- Closes one side of a kitchen machine's cabinet. 400 a year.
- Datum: middle of the floor's underside; x forward, y left, z up. The panel closes the left side, its outer face at y = 189.
- Covers 1 mm thick, with 1 mm inside bends, run round it and lap over its outer face by 11 mm or more. Their outer corners (x,z): (220,0), (220,165), (30,260), (55,324), (-77,357), (-82,337), (-220,262), (-220,0). The floor side, z = 0, and the short step from (-77,357) to (-82,337) have no cover.
- Floor rim, 28 high, behind the panel: M4 screws at x = -195, 0 and 208, z = 18.
- Rear cover: M4 screws from behind, 11 inside the panel's outer face, z = 60 and 230.
- Carrying handle: six M4 screws round (-18,120), at x ±34 and 0, z ±15. They pass into a plate behind, which takes the pull.
- Steam, flour, daily wiping.

Since the plate behind takes the handle's pull, the panel only has to keep its shape and wipe clean. I use 1 mm 304, laser-cut with its protective film on.

Apart from the upright rear edge, the panel ends 2.1 mm inside the covers' outer faces: 1 mm of sheet, 1 mm of bend radius and 0.1 mm of play. So it lies flat under the laps, without riding up on the bends. The short step behind the roof stays bare, so its 19 mm of cut edge must be deburred: a hand wipes past it.

The rear cover's screws come from behind, where a flat sheet has only an edge to offer. There I fold a flange 20 mm wide, from z = 32 to 250, which clears the floor's rim below and the eave above. Its two 5.4 mm holes take M4 clinch nuts, because 1 mm sheet is too thin for a thread. They must be the precipitation-hardened stainless kind, as ordinary ones don't bite reliably into 304.

All other holes are 4.5 mm clearance. The rest of the edge stays flat, so the panel has a single bend.

CAD program (CadQuery, mm):

```python
"""Far panel."""

import math
import cadquery as cq

SKIN = 1
CLEAR = {3: 3.4, 4: 4.5, 5: 5.5, 6: 6.6, 8: 9, 10: 11}
CLINCH_HOLE = {3: 4.2, 4: 5.4, 5: 6.4, 6: 8.7}
CABINET_L, CABINET_W = 440, 380
NOSE, APEX, RIDGE, EAVE = (CABINET_L / 2, 165), (-77, 357), (-82, 337), (-CABINET_L / 2, 262)
ROOF_SLOPE, STEP_U, STEP_FOOT_V = 14, 58, 83
BASE_RIM, PANEL_SCREW_Z, PANEL_SCREW_X = 28, 18, (-195, 0, 208)
PANEL_Y = CABINET_W / 2 - SKIN  # outer face of the side panels
REAR_SCREW_Y, REAR_SCREW_Z, REAR_FLANGE = 178, (60, 230), 20
HANDLE_AT = (-18, 120)
TILT = 21
PIVOT = (-54, 203)

SIN, COS = math.sin(math.radians(TILT)), math.cos(math.radians(TILT))


def leaning(u, v):
    """The cabinet's (x, z) of a point (u, v) in axes that start at PIVOT and lean forward by TILT degrees."""
    return (PIVOT[0] + u * COS + v * SIN, PIVOT[1] - u * SIN + v * COS)


# the apex in the leaning axes, and the height where the roof meets the step
APEX_DX, APEX_DZ = APEX[0] - PIVOT[0], APEX[1] - PIVOT[1]
APEX_U, APEX_V = APEX_DX * COS - APEX_DZ * SIN, APEX_DX * SIN + APEX_DZ * COS
STEP_TOP_V = APEX_V + (STEP_U + SKIN - APEX_U) * math.tan(math.radians(TILT - ROOF_SLOPE))

PANEL_SCREWS = [(x, PANEL_SCREW_Z) for x in PANEL_SCREW_X]
HANDLE_SCREWS = [(HANDLE_AT[0] + x, HANDLE_AT[1] + z) for x in (-34, 0, 34) for z in (-15, 15)]
REAR_SCREWS = [(REAR_SCREW_Y, z) for z in REAR_SCREW_Z]


def side_panel():
    """The flat wall, with a flange turned in at the rear for the rear cover's screws."""
    gap, rear, y = 2 * SKIN + 0.1, EAVE[0] + 3 * SKIN, PANEL_Y
    corners = [(EAVE[0], -gap), (NOSE[0], -gap), NOSE, leaning(STEP_U, STEP_FOOT_V), leaning(STEP_U, STEP_TOP_V), APEX, RIDGE, EAVE]
    outside = cq.Workplane("XZ", origin=(0, y, 0))
    wall = outside.polyline(corners).close().offset2D(-gap, "intersection").extrude(SKIN)
    wall = wall.cut(cq.Workplane("XY", origin=(EAVE[0], 0, 0)).box(rear - EAVE[0], y, APEX[1], centered=False))
    wall = (
        wall.copyWorkplane(outside)
        .pushPoints(PANEL_SCREWS + HANDLE_SCREWS)
        .circle(CLEAR[4] / 2)
        .cutBlind(3 * SKIN)
    )

    # the bend has an inner radius of SKIN
    bottom, top = BASE_RIM + 4, EAVE[1] - 12
    outer, inner, diagonal = 2 * SKIN, SKIN, math.sqrt(0.5)
    bend_y = y - outer
    flange = (
        cq.Workplane("XY", origin=(0, 0, bottom))
        .moveTo(rear, y)
        .threePointArc((rear - outer * diagonal, bend_y + outer * diagonal), (rear - outer, bend_y))
        .lineTo(rear - outer, y - REAR_FLANGE)
        .lineTo(rear - inner, y - REAR_FLANGE)
        .lineTo(rear - inner, bend_y)
        .threePointArc((rear - inner * diagonal, bend_y + inner * diagonal), (rear, bend_y + inner))
        .close()
        .extrude(top - bottom)
    )
    flange = (
        flange.copyWorkplane(cq.Workplane("YZ", origin=(EAVE[0], 0, 0)))
        .pushPoints(REAR_SCREWS)
        .circle(CLINCH_HOLE[4] / 2)
        .cutBlind(3 * SKIN)
    )
    return wall.union(flange)


result = side_panel()
```
